A dry-type transformer's core and coils stand in a steel frame: a lower and an upper clamp, tied at both ends by end frames. This part joins one side wall of the lower clamp to an end frame's flange.

- Clamp: channel folded from 5 mm steel, side wall 162 mm high, outer bend radius 10 mm at the bottom. Heights below run from its underside, distances outward from the wall's outer face.
- Flange: 5 mm thick, flat in the plane where the wall ends. It starts 5 mm up and reaches 110 mm out. Its four 13.5 mm holes for M12 lie 25 and 88 mm out, 26 and 86 mm up.
- Rail jolts of 1 g throw the 1600 kg core against one end frame, which hangs on four such joints. Each is pulled lengthways with 4 kN, close to the wall.
- The joint also earths the end frame.
- Dust and damp.
- 600 a year.

The 4 kN pulls the flange straight off the clamp's end, so the part works as a short cantilever from the side wall. A flat plate of S235 does this: laser-cut with its holes, then welded edge-on to the wall with its face flush with the wall's end.

It is 110 mm wide, like the flange, and 121 mm high. If the inner two bolts take the whole pull, 4 kN x 25 mm over 121 x 8²/6 = 1290 mm³ gives 77 MPa. In the frame's own 5 mm plate the same sum gives 198 MPa, too near the yield of 235, so the plate is 8 mm thick.

The four 13.5 mm holes repeat the flange's pattern. The outer ones lie 22 mm from the edge, so a 24 mm washer sits fully on the plate. The part is painted with the clamp, but the face toward the flange stays bare, because it carries the earth connection. Bare steel rusts in the damp, so this face and the flange's, which must be bare here too, are coated with contact grease just before they are bolted together.

The model, in build123d:

```python
"""Lower ear, lying flat about its middle: x points outward from the clamp's wall, y up.

Heights in the constants count from the floor, 78 below the clamp's underside;
FRAME_Y, FLANGE_Y and EAR_BOLT_Y count from the transformer's middle, 160 inside the wall's outer face.
"""

from build123d import *

BASE_H = 48
FOOT_T = 30
PLATE = 5
FRAME_Y = 160
FRAME_Z0 = BASE_H + FOOT_T
FLANGE_Y = 270
END_Z0 = FRAME_Z0 + PLATE
EAR_T = 8
LOWER_EAR_Z = (END_Z0, 204)
EAR_BOLT_Y = (185, 248)
LOWER_BOLT_Z = (104, 164)
CLEAR = {6: 6.6, 8: 9, 10: 11, 12: 13.5, 16: 17.5}


def plate(length, width, thick, holes=(), corner=0):
    """A flat piece about its middle, on z = 0; holes are (x, y, diameter)."""
    with BuildPart() as piece:
        with BuildSketch() as outline:
            Rectangle(length, width)
            if corner:
                fillet(outline.vertices(), corner)
            for x, y, d in holes:
                with Locations((x, y)):
                    Circle(d / 2, mode=Mode.SUBTRACT)
        extrude(amount=thick)
    return piece.part


span = LOWER_EAR_Z
bolt_z = LOWER_BOLT_Z

middle_y, middle_z = (FRAME_Y + FLANGE_Y) / 2, sum(span) / 2

result = plate(FLANGE_Y - FRAME_Y, span[1] - span[0], EAR_T, [(y - middle_y, z - middle_z, CLEAR[12]) for y in EAR_BOLT_Y for z in bolt_z])
```
